A magnet shakes a powder tray on leaning leaf springs. This part holds magnet and spring feet, and is the mass that the tray swings against.

Datum: foot of the front spring seat, mid-width.

- **Springs:** two packs, 60 mm wide, leaning back 20°, feet level and 73 mm apart. Each is clamped over 14 mm by two M6 screws, 38 mm apart.
- **Magnet:** 72 × 72 × 56 mm, pulling square to the springs. Its centre is 92 mm up along them, its back 157 mm behind the front seat. The back plate measures 60 × 52 mm; a 6 mm lead leaves rearward. Resin is poured round the magnet. The armature, 9 mm thick, hangs from the tray 2.5 mm in front of the poles.
- **Buffers:** four, 20 mm across; tops 8.2 mm below the datum, 18.5 and 138.5 mm behind it, 31 mm each side. Their M6 studs, 10 mm long, point up.
- **Room:** base plate 28 mm below, tray 108 mm above.
- **Earth and sensor:** behind the magnet, an M4 earth screw and a stroke sensor with an M6 stud; on the far side, two M4 screws for the lug and clip of the tray's earth wire.
- **Mass:** about 6 kg with magnet, against a 4.4 kg tray.
- **Load at 50 Hz:** springs 335 N/mm × 1.25 mm = 420 N; magnet 195 N.
- **Need:** 60 a year.

Weight is wanted here, so I cast the body in grey iron. With 6.1 kg against 4.4 kg the tray gets 6.1 / 10.5 = 58% of the stroke. Sand casting also forms the slab, the leaning magnet housing and both spring bosses in one piece, with a pattern that 60 a year can bear.

- **Spring seats:** milled at 20° in the same set-up as the magnet's seat. That keeps them parallel, and so the air gap even. A ledge 0.5 mm below the leaves marks their place.
- **Magnet pocket:** cored, narrowing from about 85 × 81 mm at the housing's front face to 73 × 77 mm. A milled recess of 60.4 × 52.4 mm in its floor locates the back plate.
- **Rear pad:** parallel to that floor, with 14 mm of iron between for the magnet's screws and an M12 cable gland.
- **Buffers:** they stand in recesses 24 mm across and 8.8 mm deep, which keeps the drive low and leaves 11 mm under it. Over the M6 holes of the rear two, a round rib runs forward from the magnet pocket's floor in each of its lower corners. Without the ribs these holes would break into the pocket: the drill's point reaches 24.8 mm above the underside, and the pocket would begin there at 22.5 mm, so that resin would run out and fill the threads. The ribs leave 3.8 mm of iron over the point. They pass under the magnet's coil and beside its core, which is 42 mm wide, and stay 2.7 mm clear. The threads must be degreased, because the buffers' studs are glued into them against the shaking.

The body is about 215 mm long, 100 wide and 112 high, and painted.

The part in CadQuery (millimetres):

```python
"""Drive body. The origin is on the underside, 134.5 mm behind the brief's datum and 17 mm below it; x runs forward and z up."""

from math import cos, radians, sin, tan
import cadquery as cq

HEAVY = 3.42
BAR = 4.76
FLAT = 6.35
SEAM = 0.2
CLEAR = {3: 3.4, 4: 4.5, 5: 5.5, 6: 6.6, 8: 9, 10: 11}
G18, G12 = 9.73, 20.96  # G1/8 and G1/2 pipe threads
PITCH = {3: 0.5, 4: 0.7, 5: 0.8, 6: 1, 8: 1.25, 10: 1.5, 12: 1.5, 20: 1.5, G18: 0.907, G12: 1.814}
TAP_DRILL = {3: 2.5, 4: 3.3, 5: 4.2, 6: 5, 8: 6.8, 10: 8.5, 12: 10.5, G18: 8.8}
DRILL_POINT = 0.3
RUN_OUT = 3
DECK_Z = 105
CLIP_AT = (24, 8)
BODY_Z, BODY_W, BODY_X0, BODY_X1, BODY_SLAB, BODY_H, BODY_TAPER = 121, 100, -23, 137.5, 15, 112, 15
BOSS_W, RAMP_X, RIB_H, LIP_Z = 84, 78, 58, 88
SHOULDER, SHOULDER_Z, SHOULDER_SLOPE = 1, 52, 30
WALL_U, RIB_U, BACK_U, LIP_U = -102, -91, -163, -168
DRAFT, STOCK, ROOT, ROUND = 1, 2.5, 3, 1.5  # the casting's draft, machining stock, and inside and outside radii
PAD_U, PAD_ROOT_U, PAD_W, PAD_V = -171, -150, 66, (48, 130)
LEAN, SEAT_X, SEAT_Z, SPRING_PITCH = 20, 134.5, 138, 73
GRIP = 14
LEAF_HOLE_Y = 19
CLAMP_THREAD = 15
REAR_U, REAR_V = -SPRING_PITCH * cos(radians(LEAN)), SPRING_PITCH * sin(radians(LEAN))
LUG = 12
LEDGE = 0.5
CORE_V = 92
CORE_D = 50
ARMATURE_T = 9
AIR_GAP = 2.5
SADDLE_OFF = 5
SADDLE_U = REAR_U - LUG - SADDLE_OFF - HEAVY
ARMATURE_U = SADDLE_U - ARMATURE_T
CORE_U = ARMATURE_U - AIR_GAP - CORE_D
FLOOR_U = CORE_U - FLAT
POCKET_MOUTH, POCKET_FLOOR, POCKET_CORNER, POT_U = (88, 82), (73, 77), 10, -103.5
CORE_PLATE = (60, 52, 10)
CORE_SCREW_V = 18
CORE_SEAT = (CORE_PLATE[0] + 2 * SEAM, CORE_PLATE[1] + 2 * SEAM, CORE_PLATE[2] + SEAM)
GLAND_V = 90
GLAND_THREAD = 10
PAD_EARTH, EARTH_THREAD = (40, 58), 8  # the drive's earth screw: radius and angle from the gland
BODY_BOND = (102, 9)
BODY_BOND_RISE = 10
BOND_FLAT_X, BOND_FLAT = 89, (46, 20, 1.5)  # milled under lug and clip
SENSOR_AT = (16, 76)
SENSOR_THREAD = 7
BUFFERS = [(x, y) for x in (-4, 116) for y in (-31, 31)]
BUFFER_H = 20
BUFFER_SEAT = 24
BUFFER_THREAD = 11.5
BUFFER_RECESS = DECK_Z + BAR + BUFFER_H - BODY_Z
HOLE_RIB = (9, 50, 36)  # ribs in the pocket over the rear buffers' holes: radius, height of the axis along the springs, length
FLIP = cq.Location((0, 0, 0), (1, 0, 0), 180)
INWARD = cq.Location((0, 0, 0), (1, 0, 0), -90)
THROW = (cos(radians(LEAN)), 0, sin(radians(LEAN)))
CORE_SCREWS = [(0, side * CORE_SCREW_V) for side in (-1, 1)]
SPRING_SEATS = [(REAR_U, REAR_V), (0, 0)]
BODY_LUG = (cq.Location((BODY_BOND[0], BODY_W / 2 - BOND_FLAT[2], BODY_BOND[1])) * INWARD
            * cq.Location((0, 0, 0), (0, 0, 1), 180 + BODY_BOND_RISE))
BODY_TAPS = [BODY_LUG, BODY_LUG * cq.Location((CLIP_AT[0], -CLIP_AT[1], 0))]


def polar(r, angle):
    return r * cos(radians(angle)), r * sin(radians(angle))


def seat(u, v, z0=0):
    """A plane parallel to the springs, for a piece whose origin is z0 above the floor."""
    origin = (SEAT_X + u * THROW[0] - v * THROW[2], 0, SEAT_Z - z0 + u * THROW[2] + v * THROW[0])
    return cq.Plane(origin=origin, xDir=(0, 1, 0), normal=THROW)


def corner(u, v, z0):
    origin = seat(u, v, z0).origin
    return origin.x, origin.z


def slant(u, z, z0):
    """Where the plane u passes the height z of a piece."""
    return SEAT_X + (u - (z + z0 - SEAT_Z) * THROW[2]) / THROW[0], z


def outline(*points):
    """A polygon; a third number rounds that corner."""
    flat = [p[:2] for p in points]
    if sum(a[0] * b[1] - b[0] * a[1] for a, b in zip(flat, flat[1:] + flat[:1])) < 0:
        flat.reverse()
    face = cq.Face.makeFromWires(cq.Wire.makePolygon([cq.Vector(*p) for p in flat], close=True))
    for x, y, radius in (p for p in points if len(p) == 3):
        vertex = min(face.Vertices(), key=lambda v: (v.Center() - cq.Vector(x, y)).Length)
        face = face.fillet2D(radius, [vertex])
    return face.outerWire()


def rounded(width, height, radius):
    return cq.Sketch().rect(width, height).vertices().fillet(radius)


def tapped(size, depth):
    """The room of a blind thread under z = 0, and of its core hole with the drill's point."""
    d, deep = TAP_DRILL[size], depth + RUN_OUT * PITCH[size]
    return (
        cq.Workplane("XZ")
        .polyline([(0, 0), (size / 2, 0), (size / 2, -depth), (d / 2, -depth), (d / 2, -deep), (0, -deep - DRILL_POINT * d)])
        .close()
        .revolve(360, (0, 0, 0), (0, 1, 0))
        .val()
    )


def drafted(width, *points):
    """A side view, drawn with draft from the parting at y = 0 to the near side."""
    parting = outline(*points)
    near = parting.offset2D(-width / 2 * tan(radians(DRAFT)), "intersection")[0].translate(cq.Vector(0, 0, width / 2))
    return cq.Workplane(obj=cq.Solid.makeLoft([parting, near])).rotate((0, 0, 0), (1, 0, 0), 90)


def cast_boss(width, *points):
    return drafted(width, *points).faces("<Y").edges().fillet(ROUND)


def blend(body, boss):
    """Join a boss to the body, with a fillet along its foot."""
    old = cq.Compound.makeCompound(body.edges().vals() + boss.edges().vals())
    return (
        body.union(boss)
        .edges()
        .filter(lambda e: cq.Vertex.makeVertex(*e.positionAt(0.5).toTuple()).distance(old) > 0.01)
        .fillet(ROOT)
    )


def housing(width):
    """The near half of the slab and of the leaning magnet housing, which narrows toward the back."""
    wall = lambda u, z: slant(u, z, BODY_Z)
    back, front = wall(LIP_U, BODY_H)[0], BODY_X1 + 40
    plan = outline((back, 0), (2 * front, 0), (2 * front, -width / 2), (BODY_X0 + 5, -width / 2, 10), (back, BODY_TAPER - width / 2))
    body = drafted(
        width, (BODY_X0, -STOCK, ROOT), (front, -STOCK, ROOT), (front, BODY_SLAB, ROOT), (*wall(RIB_U, BODY_SLAB), 7), (*wall(RIB_U, RIB_H), ROOT),
        (*wall(WALL_U, RIB_H), ROOT), (*wall(WALL_U, BODY_H), ROOT), (back, BODY_H, ROOT), (*wall(LIP_U, LIP_Z), ROOT), (*wall(BACK_U, LIP_Z), ROOT),
    ).intersect(cq.Workplane("XY").add(plan).toPending().extrude(2 * BODY_H, both=True))
    side = [edge for face in body.faces().vals() if face.normalAt().y < -0.9 for edge in face.Edges()]
    rim = [edge for edge in side if sum(edge.isSame(other) for other in side) == 1]
    return body.newObject(rim).fillet(ROUND)


def drive_casting():
    """The outside of the drive body as cast, with stock on the underside, the spring seats and the pad."""
    wall, at = lambda u, z: slant(u, z, BODY_Z), lambda u, v: corner(u, v, BODY_Z)
    back, crest, sunk, beyond = wall(LIP_U, BODY_H)[0], at(STOCK, GRIP + 1), BODY_SLAB / 2, BODY_X1 + 20
    rise, foot = (crest[1] - BODY_SLAB) / (crest[0] - RAMP_X), BODY_SLAB - BODY_W / 2 * tan(radians(DRAFT))
    # The housing's sides step in over a shoulder, a little below the top of the ribs
    shoulder = cq.Plane(
        origin=(0, -BODY_W / 2, SHOULDER_Z),
        xDir=(1, 0, 0),
        normal=(0, -cos(radians(SHOULDER_SLOPE)), sin(radians(SHOULDER_SLOPE))),
    )
    above = cq.Workplane(shoulder).rect(8 * BODY_H, 8 * BODY_H).extrude(4 * BODY_H)
    body = housing(BODY_W).cut(above).union(housing(BODY_W - 2 * SHOULDER))
    # Rear spring seat, and the pad for the gland and the screws
    for boss in (cast_boss(BOSS_W, wall(WALL_U, sunk), wall(REAR_U + STOCK, sunk), (*wall(REAR_U + STOCK, crest[1]), ROOT), wall(WALL_U, crest[1])),
                 cast_boss(PAD_W, at(PAD_ROOT_U, PAD_V[0]), *[(*at(PAD_U - STOCK, v), ROOT) for v in PAD_V], at(PAD_ROOT_U, PAD_V[1]))):
        body = blend(body, boss)
    # Ramp of the front spring seat, with a cove along its foot
    section = outline((0, sunk), (-BODY_W / 2 + ROUND, sunk), (-BODY_W / 2 + ROUND, foot), (-BOSS_W / 2, foot, ROOT), (-BOSS_W / 2, RIB_H), (0, RIB_H))
    ramp = (
        cq.Workplane("YZ")
        .add(section.moved(cq.Location(cq.Plane.named("YZ"))))
        .toPending()
        .extrude(beyond)
        .intersect(drafted(BODY_W, (RAMP_X - sunk / rise, sunk), (beyond, sunk), (beyond, BODY_SLAB + (beyond - RAMP_X) * rise)))
    )
    # Nose
    nose = (
        drafted(BODY_W + 2, (2 * back, -BODY_H), (BODY_X1, -BODY_H), (BODY_X1, BODY_SLAB + 1), wall(STOCK, 2 * BODY_H), (2 * back, 2 * BODY_H))
        .faces("<Y")
        .edges(">X")
        .fillet(5)
    )
    return body.union(ramp).intersect(nose).mirror("XZ", union=True)


def magnet_pocket():
    """The cored room for the magnet; it leaves a rib at each side of the housing's step."""
    floor_u, mouth_u = FLOOR_U + STOCK, RIB_U + 1
    return (
        cq.Workplane(seat(floor_u, CORE_V, BODY_Z))
        .placeSketch(
            rounded(*POCKET_FLOOR, POCKET_CORNER),
            rounded(*POCKET_MOUTH, POCKET_CORNER).moved(cq.Location((0, 0, mouth_u - floor_u))),
        )
        .loft(ruled=True)
        .faces(cq.selectors.DirectionMinMaxSelector(cq.Vector(*THROW), False))
        .edges()
        .fillet(ROOT)
    )


def hole_rib(y):
    """The iron that runs forward from the pocket's floor, over the hole of a rear buffer."""
    radius, v, length = HOLE_RIB
    rib = cq.Solid.makeCone(radius, radius - length * tan(radians(DRAFT)), length)
    return rib.moved(cq.Location(seat(FLOOR_U, v, BODY_Z)) * cq.Location((y, 0, 0)))


def core_seat():
    """The milled recess in the pocket's floor that locates the core's plate."""
    return cq.Workplane(seat(FLOOR_U, CORE_V, BODY_Z)).placeSketch(rounded(*CORE_SEAT)).extrude(2 * STOCK)


PAD_EARTH_AT = (polar(*PAD_EARTH)[0], GLAND_V + polar(*PAD_EARTH)[1])

# The pocket leaves a rib over each hole of the rear buffers, so that the resin can't reach the threads
pocket = magnet_pocket()
for x, y in BUFFERS[:2]:
    pocket = pocket.cut(hole_rib(y))
part = drive_casting().cut(pocket).cut(core_seat())

# Underside with the isolators' seats
part = part.cut(cq.Workplane("XY").rect(8 * BODY_H, 8 * BODY_H).extrude(-BODY_H))
part = part.cut(cq.Workplane("XY").pushPoints(BUFFERS).circle(BUFFER_SEAT / 2).extrude(BUFFER_RECESS))
for x, y in BUFFERS:
    part = part.cut(tapped(6, BUFFER_THREAD).moved(cq.Location((x, y, BUFFER_RECESS)) * FLIP))

# Spring seats, each with a ledge under the leaves
for u, v in SPRING_SEATS:
    part = part.cut(cq.Workplane(seat(u, v - LEDGE, BODY_Z)).box(BODY_W, 2 * GRIP, 4 * STOCK, centered=(True, False, False)))
    for y in (-LEAF_HOLE_Y, LEAF_HOLE_Y):
        part = part.cut(tapped(6, CLAMP_THREAD).moved(cq.Location(seat(u, v + GRIP / 2, BODY_Z)) * cq.Location((y, 0, 0))))

# Pad for the gland, the core's screws, the earth screw and the stroke sensor
pad = seat(PAD_U, 0, BODY_Z)
part = (
    part.cut(cq.Workplane(pad).center(0, sum(PAD_V) / 2).rect(BODY_W, PAD_V[1] - PAD_V[0] + 2 * ROOT).extrude(-2 * STOCK))
    .cut(cq.Workplane(pad).center(0, GLAND_V).circle(6).extrude(GLAND_THREAD))  # M12 x 1.5
    .cut(cq.Workplane(pad).center(0, GLAND_V).circle(TAP_DRILL[12] / 2).extrude(POT_U - PAD_U))
    .cut(cq.Workplane(pad).center(0, CORE_V).pushPoints(CORE_SCREWS).circle(CLEAR[5] / 2).extrude(POT_U - PAD_U))
)
for at, size, depth in ((PAD_EARTH_AT, 4, EARTH_THREAD), (SENSOR_AT, 6, SENSOR_THREAD)):
    part = part.cut(tapped(size, depth).moved(cq.Location(pad) * cq.Location((*at, 0)) * FLIP))

# Flat on the far side for the tray's bond
part = part.cut(
    cq.Workplane("XZ", origin=(0, BODY_W / 2, 0))
    .center(BOND_FLAT_X, BODY_SLAB / 2)
    .slot2D(*BOND_FLAT[:2])
    .extrude(BOND_FLAT[2])
)
for tap in BODY_TAPS:
    part = part.cut(tapped(4, EARTH_THREAD).moved(tap))

result = part
```
